The top plate of a small wooden solar car carries the solar panel and keeps two upright frame plates from spreading. Measured from the deck's middle, with the front toward −y, the uprights' inner faces are at x ±5 and each is 2.8 to 3.2 mm thick. Their tops rise up to 3 mm above the deck's underside from y −36.3 to −4.6; behind that they support it from below, as far as y 34.

Two 2.3 mm screws with 7.2 mm flanges pass down at x ±20.5, y −22, into a member underneath. The panel, 55 × 55 mm, is centred at y 15 and sits on two tape strips, 45 × 10 mm, centred at y 2 and 35. Its solder joints and leads hang down at x ±18, y 18.5. A hand may press on the middle with 50 N. The car is used dry, may be 120 mm long and 90 wide, and sells 20,000 a year.

This is a flat plate with openings, so I laser cut it from 3 mm plywood. It needs no tool, and its top comes flush with the uprights. The outline is 75 × 90 mm with 3 mm corners, which leaves 10 mm of wood on each side of the panel.

The front window is 2 × (5 + 3.2) = 16.4 mm wide, so uprights of the thickest sheet just enter, with no play, and thinner ones can't spread far. It runs from y −39 to −4 and clears their raised tops at both ends.

The rear opening, 62 × 20 mm, lies between the tape strips with 1.5 mm to spare on each side and gives the solder joints and leads free room. It leaves 6.5 mm of wood at each edge.

Between window and opening stays a 12.5 mm bridge. Under 50 N across the 10 mm gap it sees 125 N mm, or 6.7 MPa. The screw holes are 2.7 mm, so the screws pass freely and clamp.

The model, in FreeCAD:

```python
"""Deck."""

import FreeCAD as App
import Part
from FreeCAD import Vector

PLY = 3
PLY_SPREAD = 0.2  # by which a batch of sheet may be thicker or thinner
KEEL_GAP = 10
KEEL_IN = KEEL_GAP / 2
KEEL_OUT = KEEL_IN + PLY
DECK_L = 90
DECK_W = 75
CORNER_R = 3
WINDOW_W = 2 * (KEEL_OUT + PLY_SPREAD)  # takes keels of the thickest sheet
WINDOW_FRONT = -39
WINDOW_REAR = -4  # under the panel
OPENING_W = 62
OPENING_L = 20
OPENING_Y = 18.5
DECK_SCREW_PITCH = 41
DECK_SCREW_HOLE = 2.7
CROSS_Y = -22


def rounded_plate(width, length, y):
    """Plate of one ply with rounded corners, centred on (0, y)."""
    plate = Part.makeBox(width, length, PLY, Vector(-width / 2, y - length / 2, 0))
    corners = [e for e in plate.Edges if e.BoundBox.ZLength > PLY / 2]
    return plate.makeFillet(CORNER_R, corners)


deck = rounded_plate(DECK_W, DECK_L, 0)

# window, which keeps the keels' tops from spreading
window = Part.makeBox(WINDOW_W, WINDOW_REAR - WINDOW_FRONT, PLY, Vector(-WINDOW_W / 2, WINDOW_FRONT, 0))
deck = deck.cut(window)

# opening for the solder joints and leads
deck = deck.cut(rounded_plate(OPENING_W, OPENING_L, OPENING_Y))

for x in (-DECK_SCREW_PITCH / 2, DECK_SCREW_PITCH / 2):
    deck = deck.cut(Part.makeCylinder(DECK_SCREW_HOLE / 2, PLY, Vector(x, CROSS_Y, 0)))

result = deck
Part.show(result)
```
